Please design the sleeve that guides eight 19 mm locking balls. Datum: the master's coupling face; the sleeve hangs below it.

It sits in a recess 117 H7, 9 mm high, held by twelve M6x16 cap screws on a 102 mm circle from 15°, and is clocked by a 4 mm dowel at 30° on the same circle. Six M10 cap heads, 16 mm across, must pass at radius 62.5, from 0° every 60°.

Ball centres lie 15 mm below the face, 45° apart from 0°. A cam, 54.4 mm across, slides inside and pushes them from radius 31.3 out to 36.7. With no tool present they must not fall out. Outside, the tool's ring has an 82 mm bore with a 1 mm chamfer at its mouth, and it has to find its way over the sleeve from 2 mm off. Nothing may reach deeper than 32 mm.

The tool pulls down on the balls with 16 kN in all. Damp storage; the balls need 58 HRC.

The balls roll and press in their holes, so the sleeve is 100Cr6 at 58 HRC, chromed against rust. Stainless 440C gets as hard, but it is dearer and seldom stocked as tube. It is turned from tube, and the ball holes are drilled through at 18 mm in an indexing jig. A drill cannot leave a lip on the outside, so an undercutting mill that passes the lip circles behind it to open the cone and the 19.1 mm hole. Bores and holes are ground after hardening, the ball holes with a small wheel that passes the lip too.

Each hole is 19.1 mm and narrows in a 15° cone to 18.25 mm near the outside. A ball stops there at radius 36.85, just past the 36.7 that the cam can give it, so the cam never jams it into the lip.

At the 54.6 mm bore only 1.9 mm is left between holes, but the section widens outward. Through the ball centres about 800 mm² remains, and 16 kN gives 20 MPa.

The barrel is 81.5 mm across and 30 mm long, with a 3 mm nose chamfer that finds the ring. Six scallops in the flange let the M10 heads pass. A 1.5 mm fillet under the flange and small ones in the screw seats guard against quench cracks.

The model, in FreeCAD:

```python
"""Ball cage."""

import FreeCAD as App
import Part
from FreeCAD import Vector
from math import cos, radians, sin, sqrt, tan

M6 = (6, 1)
M10 = (10, 1.5)
CLEAR = {M6: 6.6}
COUNTERBORE = {M6: 11.5, M10: 17.5}
EDGE, BREAK, FUNNEL = 0.3, 0.5, 1  # chamfers: small edges, holes and spigots, and where the halves meet
SINK = 0.2  # steel inserts and screw heads stay this far under a face
PILOT_PLAY = 0.04  # a spigot is this much under its H7 recess; both are masked in the bath
BOLT_R = 125 / 2
BOLT_AT = range(0, 360, 60)
KEY_D = 4
KEY_PLAY = 0.3
CAGE_KEY_AT = 30
BALL_Z = -15
BALL_AT = range(0, 360, 45)
BALL_HOLE, LIP_D, LIP_R, LIP_ANGLE = 19.1, 18.25, 39.5, 15  # the hole narrows in a cone, which keeps the ball in
CAGE_D, CAGE_BORE, CAGE_L, CAGE_NOSE = 81.5, 54.6, 30, 3
FLANGE_D = 117
FLANGE_H = 9
CAGE_SCREW_SEAT = 6.5
CAGE_FILLET, SEAT_FILLET = 1.5, 0.762  # against cracks in the quench
SCREW_R, SCREW_AT = 51, range(15, 360, 30)  # the M6 cap screws

Z_AXIS = Vector(0, 0, 1)


def slope(angle):
    return tan(radians(angle))


def polar(r, angle, z=0):
    return Vector(r * cos(radians(angle)), r * sin(radians(angle)), z)


def outline(points):
    """An open line in the XZ plane, from (r, z) points."""
    return Part.makePolygon([Vector(r, 0, z) for r, z in points])


def revolved(wire):
    """The solid that a closed half section makes about z."""
    return Part.Face(wire).revolve(Vector(0, 0, 0), Z_AXIS, 360)


FLANGE_R, CAGE_ROOT = (FLANGE_D - PILOT_PLAY) / 2, (CAGE_D / 2, SINK)
CAGE_NECK = [(CAGE_D / 2 - CAGE_NOSE, -CAGE_L), (CAGE_D / 2, CAGE_NOSE - CAGE_L),
             (CAGE_ROOT[0], CAGE_ROOT[1] - CAGE_FILLET)]
CAGE_FLANGE = [(CAGE_ROOT[0] + CAGE_FILLET, CAGE_ROOT[1]),
               (FLANGE_R - EDGE, SINK), (FLANGE_R, SINK + EDGE), (FLANGE_R, FLANGE_H - BREAK), (FLANGE_R - BREAK, FLANGE_H)]
CAGE_INSIDE = [(CAGE_BORE / 2 + BREAK, FLANGE_H), (CAGE_BORE / 2, FLANGE_H - BREAK),
               (CAGE_BORE / 2, FUNNEL - CAGE_L), (CAGE_BORE / 2 + FUNNEL, -CAGE_L)]
BALL_WAY = [(BALL_HOLE / 2, CAGE_BORE / 2 - 2), (BALL_HOLE / 2, LIP_R - (BALL_HOLE - LIP_D) / 2 / slope(LIP_ANGLE)),
            (LIP_D / 2, LIP_R), (LIP_D / 2, CAGE_D / 2 + 1)]

# the ball way, lying along x
start, end = (0, BALL_WAY[0][1]), (0, BALL_WAY[-1][1])
ball_way = revolved(outline([start, *BALL_WAY, end, start]))
ball_way.Placement = App.Placement(
    Vector(0, 0, BALL_Z), App.Rotation(Vector(0, 1, 0), 90) * App.Rotation(Z_AXIS, 90))

# the turned body, with the root of the flange rounded
bend = CAGE_FILLET * (1 - 1 / sqrt(2))
root = Part.Arc(Vector(CAGE_NECK[-1][0], 0, CAGE_NECK[-1][1]),
                Vector(CAGE_ROOT[0] + bend, 0, CAGE_ROOT[1] - bend),
                Vector(CAGE_FLANGE[0][0], 0, CAGE_FLANGE[0][1])).toShape()
cage = revolved(Part.Wire([root, *outline(CAGE_FLANGE + CAGE_INSIDE + CAGE_NECK).Edges]))

cage = cage.cut([ball_way.rotated(Vector(0, 0, 0), Z_AXIS, a) for a in BALL_AT])

screw_holes = []
for a in SCREW_AT:
    screw_holes.append(Part.makeCylinder(COUNTERBORE[M6] / 2, CAGE_SCREW_SEAT, polar(SCREW_R, a)))
    screw_holes.append(Part.makeCylinder(CLEAR[M6] / 2, FLANGE_H + 1, polar(SCREW_R, a)))
cage = cage.cut(screw_holes)
seats = [e for e in cage.Edges
         if isinstance(e.Curve, Part.Circle)
         and abs(e.Curve.Radius - COUNTERBORE[M6] / 2) < 0.01
         and abs(e.CenterOfMass.z - CAGE_SCREW_SEAT) < 0.01]
cage = cage.makeFillet(SEAT_FILLET, seats)

cage = cage.cut(Part.makeCylinder((KEY_D + KEY_PLAY) / 2, FLANGE_H + 1, polar(SCREW_R, CAGE_KEY_AT)))
# scallops that let the M10 heads pass
cage = cage.cut([Part.makeCylinder(COUNTERBORE[M10] / 2, FLANGE_H + 1, polar(BOLT_R, a)) for a in BOLT_AT])

result = cage
Part.show(result)
```
